- Shields the battery that hangs under a racing quadcopter. The craft lands on it, on grass and gravel, often in the wet.
- Battery underside: 70 x 35 mm.
- Held only by the battery's own strap, 20 mm wide and about 1.5 mm thick, which crosses the pack at mid-length. It must not slide out of the strap.
- It flies with the craft, so every gram counts.
- It must not conduct if a battery lead chafes on it.
- 2,000 a year.

Covering the pack and staying in the strap are the two jobs. The plate is 75.5 x 36.5 mm, slightly larger than the battery except where its long edges are recessed. It is routed from 1.6 mm FR4, which insulates and doesn't mind water.

The strap threads through two slots, 22.5 x 3.2 mm, set 25.2 mm apart across the plate. Outside each slot the edge steps in by 2 mm over a 20 mm length, so the step's shoulders, with the slots, keep the strap from creeping lengthways. Each end has a notch 2 mm deep and 14 mm wide at its floor.

Apart from the strap's slots the sheet is closed, and the plate weighs about 7.3 g. Two windows, each 14.2 mm wide, would bring the mass down to between 5 and 6 g, but that is a poor compromise: a sharp stone could reach the pack through a window. The pack lies only 3.1 mm above the plate's underside (1.6 mm of sheet and 1.5 mm of strap), so gravel would get there, and a pierced lithium pack can burn. The windows would save only about 600 mm² x 1.6 mm x 1.85 mg/mm³ = 1.8 g.

The strap passes under the 2 mm bar outside each slot and hangs about 1.5 mm below the plate there, so on flat ground it touches before the rim does. It holds both pack and plate, and must be replaced once it frays.

CAD program (build123d, mm):

```python
"""Battery plate. Guards the battery from below; the strap runs through its two slots."""

import math
from build123d import *

THIN_T = 1.6  # thickness of the sheet
INSIDE_R = 1.1  # smallest inside corner that is routed
BATTERY_L, BATTERY_W, BATTERY_R, BATTERY_RECESS = 75.5, 36.5, 2.5, 2
END_RECESS_W, SIDE_RECESS_L = 14, 20
BATTERY_STRAP_Y, BATTERY_STRAP_L, BATTERY_STRAP_W = 12.6, 22.5, 3.2  # for a 20 mm strap


def other_side(half):
    """The corners that mirror these about the x axis, in the order that goes on round."""
    return [(x, -y, *rest) for x, y, *rest in reversed(half) if y]


def both_sides(half):
    return half + other_side(half)


def tangents_meet(before, centre, radius, after):
    """Where the edges from two corners meet if they touch a circle between them (anticlockwise)."""
    normals = []
    for corner, side in ((before, 1), (after, -1)):
        away = Vector(*corner[:2]) - centre
        normals.append(away.normalized().rotate(Axis.Z, side * math.degrees(math.acos(radius / away.length))))
    return centre + (normals[0] + normals[1]) * (radius / (1 + normals[0].dot(normals[1])))


def outline(corners):
    """A sketch through the corners, each rounded to its radius."""
    points = [
        tangents_meet(corners[k - 1], Vector(x, y), r, corners[(k + 1) % len(corners)]) if about else Vector(x, y)
        for k, (x, y, r, *about) in enumerate(corners)
    ]
    with BuildSketch(mode=Mode.PRIVATE) as shape:
        with BuildLine():
            Polyline(*points, close=True)
        make_face()
        for point, corner in zip(points, corners):
            if corner[2]:
                fillet(shape.vertices().sort_by_distance(point)[0], corner[2])
    return shape.sketch


x, y, step = BATTERY_L / 2, BATTERY_W / 2, BATTERY_RECESS
quarter = [
    (x - step, END_RECESS_W / 2, INSIDE_R), (x, END_RECESS_W / 2 + step / 2, 1), (x, y, BATTERY_R),
    (SIDE_RECESS_L / 2 + step, y, 1.5), (SIDE_RECESS_L / 2, y - step, 1.5),
]
edge = outline(both_sides(quarter + [(-u, v, r) for u, v, r in reversed(quarter)]))
with BuildPart() as plate:
    with BuildSketch():
        add(edge)  # without windows, which would let gravel reach the pack
        with GridLocations(0, 2 * BATTERY_STRAP_Y, 1, 2):
            SlotOverall(BATTERY_STRAP_L, BATTERY_STRAP_W, mode=Mode.SUBTRACT)
    extrude(amount=THIN_T)

result = plate.part
```
